- Role: one hand tool, kept inside a lab burette, that undoes its two hand-tight threaded parts when crystals have formed.
- Retaining ring: outside diameter 50.6 mm, with 60 grip grooves, 0.55 deep and cut to a 0.7 mm radius. Only the rear 150 degrees or so can be reached.
- Filling valve: hexagon 9 mm across flats and 5.5 long, below a 15 mm shoulder. A nipple 6.6 mm across continues 10 mm beyond the hexagon. A fixed boss stands 7.8 mm from the valve's axis and overlaps the hexagon's upper end.
- Stowage: a sprung 3.6 mm peg on the rear cover, with 2.65 mm between shoulder and barb. From the peg's centre there is 49 mm of room below. Above, two battery covers leave 22 mm between them.
- Wet hands; residues of dilute acid, base and alcohol.
- Annual quantity: 10,000, one with each instrument.

Two jobs and one storage peg lead to a flat handle with a different end for each thread.

**Jaw.** The ring can be reached only from behind, so the jaw is an open arc, 34 mm wide, with a 25.4 mm radius. Five round teeth of 0.6 mm radius, 12 degrees apart, enter every second groove. The user can lift it off and take a new bite.

**Socket.** The hexagon is 9.3 mm across flats and 7 mm deep. A 7.2 mm bore behind it swallows the nipple. The outside is 12.6 mm, so it passes the boss with 1.5 mm to spare.

**Handle.** It is 13 mm wide and 2.6 mm thick, which fits between the peg's shoulder and barb. Its 3.5 mm hole grips the peg. Hung there, the jaw ends 47 mm below, and the socket stays clear of the battery covers.

PP with 30 % glass resists the residues and is stiff enough for a thin handle and the socket's wall, under 1 mm at the hexagon's corners. It is injection moulded flat, with a slide for the socket.

The part in CadQuery (millimetres):

```python
"""Service tool. The jaw turns the retaining ring, the socket the filling valve."""

from math import radians, sqrt, tan
import cadquery as cq

DRAFT = 0.7
VALVE_HEX = 9
TOOL_T = 2.6
TOOL_PEG = 3.5


def turned(*points):
    """The (radius, height) outline, revolved about the Z axis."""
    return cq.Workplane("XZ").polyline(points).close().revolve(360, (0, 0), (0, 1))


def post(d, start, end, draft=0):
    """A round post along Z, d at its start and narrowing by its draft."""
    return turned((0, start), (d / 2, start), (d / 2 - abs(end - start) * tan(radians(draft)), end), (0, end))


def tool_socket():
    corners = 2 * (VALVE_HEX + 0.3) / sqrt(3)
    hexagon = (
        cq.Workplane("XY", origin=(0, 0, 23))
        .polygon(6, corners)
        .workplane(offset=8)
        .polygon(6, corners * 1.02)
        .loft(ruled=True)
    )
    return hexagon.union(post(7.2, 24, 11.5, draft=DRAFT))


jaw_plane = cq.Workplane("XZ", origin=(0, 0, -66))
teeth = jaw_plane.polarArray(25.45, 66, 48, 5).circle(0.6).extrude(TOOL_T / 2, both=True)
jaw = (
    jaw_plane.circle(32).circle(25.4).extrude(TOOL_T / 2, both=True)
    .union(teeth)
    .intersect(cq.Workplane("XY").box(34, 2 * TOOL_T, 22).translate((0, 0, -36)))
)

shank = cq.Workplane("XY").box(13, TOOL_T, 48).edges("|Y").fillet(2).translate((0, 0, -13))
peg_hole = cq.Workplane("XZ").circle(TOOL_PEG / 2).extrude(TOOL_T, both=True)

result = (
    jaw.union(shank)
    .cut(peg_hole)
    .union(turned((0, 6), (1.2, 6), (5.4, 10), (6.3, 22), (6.3, 30), (0, 30)))
    .cut(tool_socket())
)
```
